- The upper end of a robot's front arm. It holds the forearm on a 40 mm pin.
- Between its cheeks goes the forearm's bearing stack, 130 wide; the forearm itself is 120 wide.
- The forearm's underside lies 58 from its axis. As it folds in work, its tail comes within 42 degrees of the arm and its long end within 40; in a runaway that presses the robot's end buffers flat, within 26.3 and 36.8. The tail ends 358 from the pin.
- On one side a turning hub, 100 across, begins 94 from the middle plane.
- Below, it joins an aluminium tube, 130 square with a 10 wall, for good.
- Pin load up to 20 kN. When the waist brakes, 1 kN sideways acts 1660 from the pin, and twists the arm.
- 60 a year; no castings.

Twist is the hard case: 1 kN x 1660 = 1.66 kN m. I mill the fork in one piece from a 6061-T6 block, so that no weld lies in the crotch.

The cheeks are 25 thick, 180 over both, which clears the hub by 4. Their middles are 155 apart, so the twist loads each with 10.7 kN. At the crotch, 290 from the pin, that bends a section of 25 x 130 with 44 MPa. A radius of 45 eases the corner. With the tail folded to 42 degrees, its underside still clears the crotch's rounded corners by about 70. With the buffers flat, at 26.3 degrees, only 1.4 is left: 265.6 x sin 26.3 - 65 x cos 26.3 - 58. It clears, but the crotch must come no nearer the pin.

Below the crotch the outside slopes in to the tube's 130, then runs on as a stub for 45. The butt weld therefore sits in plain tube, where the twist gives only 6 MPa. A 12 mm spigot centres the tube and backs the weld. A 96 mm pocket lightens the stub, and a small vent lets air out during welding.

The pin's bores are finished in line once the arm is welded.

CAD program (FreeCAD, mm):

```python
"""Elbow fork. The pin lies along z at the origin, and x runs down the arm to the tube."""

import math
import FreeCAD as App
import Part
from FreeCAD import Vector

LEAD_IN = 0.5  # chamfer at bores, spigots and pins
TUBE = 130
TUBE_T = 10
CHEEK_T = 25
CHEEK_BEVEL = 50
FORK = TUBE / 2 + CHEEK_T
ELBOW_CHEEK, ELBOW_SLOT, ELBOW_CORNER = 320, 290, 35  # from the pin to the foot of the fork's bevel, and to its crotch
CROTCH_R, BLEND_R, FORK_STUB, BUTT_GROOVE = 45, 25, 45, TUBE_T - 2  # the stub takes the butt weld out into the plain tube; its bead is left undrawn
FORK_SPIGOT, FORK_POCKET, FORK_FLOOR, VENT = 12, 96, 32, 11  # the spigot centres the tube and backs the weld
PIN = 40


def edges_at(shape, points):
    """The edges whose midpoints are at the given points."""
    return [e for e in shape.Edges if any(e.CenterOfMass.distanceToPoint(p) < 0.01 for p in points)]


def drill(shape, spot, direction, d, depth):
    return shape.cut(Part.makeCylinder(d / 2, depth, spot, direction))


def lead_in(shape, spot, direction, d, size=LEAD_IN):
    return shape.cut(Part.makeCone(d / 2 + size, d / 2, size, spot, direction))


def bore(shape, spot, direction, d, depth):
    shape = drill(shape, spot, direction, d, depth)
    return lead_in(shape, spot, direction, d)


def plug(x, length):
    inside = TUBE - 2 * TUBE_T - 0.1
    box = Part.makeBox(length, inside, inside, Vector(x, -inside / 2, -inside / 2))
    return box.makeFillet(2, [e for e in box.Edges if abs(e.Length - length) < 0.01])


cheek = ELBOW_CHEEK
slot = ELBOW_SLOT
corner = ELBOW_CORNER

h, end, bevel = TUBE / 2, cheek + FORK_STUB, cheek - CHEEK_T * math.tan(math.radians(CHEEK_BEVEL))
half = [(slot, h), (-h, h), (-h, FORK), (bevel, FORK), (cheek, h), (end, h)]
points = [Vector(x, -h, z) for x, z in half + [(x, -z) for x, z in half[::-1]]]
profile = Part.Face(Part.makePolygon(points + points[:1]))
part = profile.extrude(Vector(0, 2 * h, 0))

for x, z, r in ((slot, h, CROTCH_R), (bevel, FORK, BLEND_R), (cheek, h, BLEND_R)):
    part = part.makeFillet(r, edges_at(part, [Vector(x, 0, s * z) for s in (-1, 1)]))

# round the corners of the cheeks' free ends
middle = (h + FORK) / 2
part = part.makeFillet(corner, edges_at(part, [Vector(-h, y, z) for y in (-h, h) for z in (-middle, middle)]))

part = part.makeChamfer(BUTT_GROOVE, [e for e in part.Edges if e.CenterOfMass.x > end - 0.01])
part = part.fuse(plug(end, FORK_SPIGOT)).removeSplitter()

tip = Vector(end + FORK_SPIGOT, 0, 0)
part = drill(part, tip, Vector(-1, 0, 0), FORK_POCKET, end + FORK_SPIGOT - slot - FORK_FLOOR)
part = drill(part, tip, Vector(-1, 0, 0), VENT, end + FORK_SPIGOT - slot)
for s in (1, -1):
    part = bore(part, Vector(0, 0, s * FORK), Vector(0, 0, -s), PIN, CHEEK_T)

result = part.removeSplitter()
Part.show(result)
```
